We need a wall that closes one side of a drone's electronics bay against pesticide mist and the wash-down hose.

It stands upright between two plates, each 2.5 mm thick, whose facing sides are 40 mm apart. Both plates have two round-ended slots for it, 12 × 1.5 mm overall, centred 25 mm either side of the wall's middle. Left and right it meets two arm roots. Their faces are 95.1 mm apart at the wall's mid-plane, and the gap grows by 0.83 mm for each millimetre outward. Sealant is laid round the inside afterwards, so small gaps are allowed.

The wall carries no load from the frame, only knocks and the hose. It must go in by hand, before the upper plate is lowered on. Yearly number: 1,000.

Nothing here needs a bend or a thread, so the wall is a flat laser-cut blank: 5052 aluminium, 1.2 mm thick, tumbled and anodised against the spray. It fits the 1.5 mm slots with 0.3 to spare.

The body is 39.6 mm high, 0.4 less than the space between the plates, so the plates seat on the arm roots and not on the wall. It is 94 long. The gap is narrowest at the inner face, 94.6 mm, which leaves 0.3 at each end for the sealant to bridge.

Two tabs on each long edge hold the wall without screws. They are 10 mm wide, for 0.7 mm of play each way in the round-ended slots, and 2.2 long. They end inside the plates' 2.5 mm, so nothing sticks out.

The part in FreeCAD (millimetres):

```python
"""Side wall."""

import FreeCAD as App
import Part
from FreeCAD import Vector

FRAME_H = 40
WALL_T = 1.2
WALL_L = 94
TAB_AT = 25
TAB = (10, 2)

wall_h = FRAME_H - 0.4
tab_h = FRAME_H + 2 * TAB[1]

wall = Part.makeBox(WALL_L, wall_h, WALL_T, Vector(-WALL_L / 2, -wall_h / 2, 0))
tabs = [
    Part.makeBox(TAB[0], tab_h, WALL_T, Vector(x - TAB[0] / 2, -tab_h / 2, 0))
    for x in (-TAB_AT, TAB_AT)
]

result = wall.multiFuse(tabs).removeSplitter()
Part.show(result)
```
